A battery hangs under a drone that falls from up to 1 m onto a hard floor. Its holder must stop it endways and touch the floor first. Datum: middle of the holder's mounting face, z down, y lengthwise.

- Pack: 35 mm wide, 24 mm high, up to 76 mm long, 115 g. It lies on a 4 mm foam pad, 28 x 42 mm, with a firm foam block of 34 x 24 x 8 mm at each end.
- Its leads leave the sides 29 mm from the middle, 5 mm above its lower face.
- The holder's mounting face lies against a flat tray, 1.5 mm thick. A strap 16 mm wide goes round pack, holder floor and tray, and is 2 mm thick underneath. The tray's slots for it are 2.5 mm wide, at x = ±18.75.
- Four M3 button-head screws at x = ±9.5, y = ±26.5 have their heads' seats at z = 2.2. The heads are 1.65 mm high and must not touch the pack.
- Either end takes 450 N through its foam block.
- Five a year.

With a 1.6 mm floor, the pad, the pack and the strap, the stack ends at z = 31.6. The end walls go to 32, so they land first as skids; that is only 0.4 mm past the strap, though 2.4 mm past the pack.

Inside, the shoe is 93 mm long: 77 mm for the pack and two foam blocks. A lone end wall would snap at its root under 450 N, so 2 mm side walls tie the two together. At their lowest they are 18 mm high, which gives 450 / (2 x 2 x 18) = 6 MPa of pull, or about 20 MPa at their free edge with the bending, and lets the leads and fingers over. Toward the ends they rise to the full height. The end walls are 4 mm thick.

Two ribs, 4 mm high, sink the screw heads, whose tops come to 3.85. Slots pass the strap, and two windows lighten the floor. I have it sintered in PA12, so the wall roots have no weak layers.

The model, in CadQuery:

```python
"""Battery shoe. Its end walls stop the battery through the buffers, which are the foam blocks, when the drone lands end-on, and meet the floor before the pack can. The origin is on the face that lies against the tray."""

import cadquery as cq

M3_HOLE = 3.4
LEAD_IN = 0.5
SADDLE_X = 9.5
SADDLE_Y = 26.5
BATTERY_ROOM = 77  # between the buffers: packs up to 76 long drop in
BUFFER_T = 8
SHOE_ROOM, SHOE_T, SHOE_SIDE = 38, 1.6, 2
SHOE_FLANGE, SHOE_GAP, SHOE_BLEND = 18, 66, 15  # the sides tie the end walls together; they are lower over SHOE_GAP, for leads and fingers
STOP_T, STOP_H = 4, 32  # the end walls stand beyond pack and strap, as skids
SHOE_WINDOW, SHOE_WINDOW_Y = (26, 11), 38.5
RIB_W, RIB_H, HEAD_SINK_D, HEAD_SEAT = 9, 4, 6.4, 2.2  # the four M3 screws' heads lie sunk in two ribs
GRIP_CORNER = 3
STRAP_W = 16
STRAP_SLOT = 2.5
ON = (True, True, False)
SADDLE_SCREWS = [(x, y) for y in (-SADDLE_Y, SADDLE_Y) for x in (-SADDLE_X, SADDLE_X)]

room = BATTERY_ROOM + 2 * BUFFER_T
width = SHOE_ROOM + 2 * SHOE_SIDE
end = room / 2 + STOP_T

side = [
    (-end, 0),
    (end, 0),
    (end, STOP_H - 2 * LEAD_IN),
    (end - 2 * LEAD_IN, STOP_H),
    (room / 2, STOP_H),
    (SHOE_GAP / 2, SHOE_FLANGE),
    (-SHOE_GAP / 2, SHOE_FLANGE),
    (-room / 2, STOP_H),
    (-end + 2 * LEAD_IN, STOP_H),
    (-end, STOP_H - 2 * LEAD_IN),
]
pocket = (
    cq.Workplane("XY", origin=(0, 0, SHOE_T))
    .box(SHOE_ROOM, room, STOP_H, centered=ON)
    .edges("|Z")
    .fillet(SHOE_SIDE)
)
ribs = (
    cq.Workplane("XY")
    .pushPoints([(0, -SADDLE_Y), (0, SADDLE_Y)])
    .box(SHOE_ROOM, RIB_W, RIB_H, centered=ON)
)
windows = (
    cq.Workplane("XY")
    .pushPoints([(0, -SHOE_WINDOW_Y), (0, SHOE_WINDOW_Y)])
    .box(*SHOE_WINDOW, SHOE_T, centered=ON)
    .edges("|Z")
    .fillet(GRIP_CORNER)
)
strap_x = (SHOE_ROOM - STRAP_SLOT) / 2
strap_slots = (
    cq.Workplane("XY")
    .pushPoints([(-strap_x, 0), (strap_x, 0)])
    .slot2D(STRAP_W + 1 + STRAP_SLOT, STRAP_SLOT, 90)
    .extrude(SHOE_T)
)

shoe = (
    cq.Workplane("YZ", origin=(-width / 2, 0, 0))
    .polyline(side)
    .close()
    .extrude(width)
    .edges(
        cq.selectors.BoxSelector(
            (-1, -SHOE_GAP / 2 - 1, SHOE_FLANGE - 1),
            (1, SHOE_GAP / 2 + 1, SHOE_FLANGE + 1),
        )
    )
    .fillet(SHOE_BLEND)
    .cut(pocket)
    .union(ribs)
    .cut(windows)
    .cut(strap_slots)
    .copyWorkplane(cq.Workplane("XY", origin=(0, 0, RIB_H)))
    .pushPoints(SADDLE_SCREWS)
    .cboreHole(M3_HOLE, HEAD_SINK_D, RIB_H - HEAD_SEAT)
)

result = shoe
```
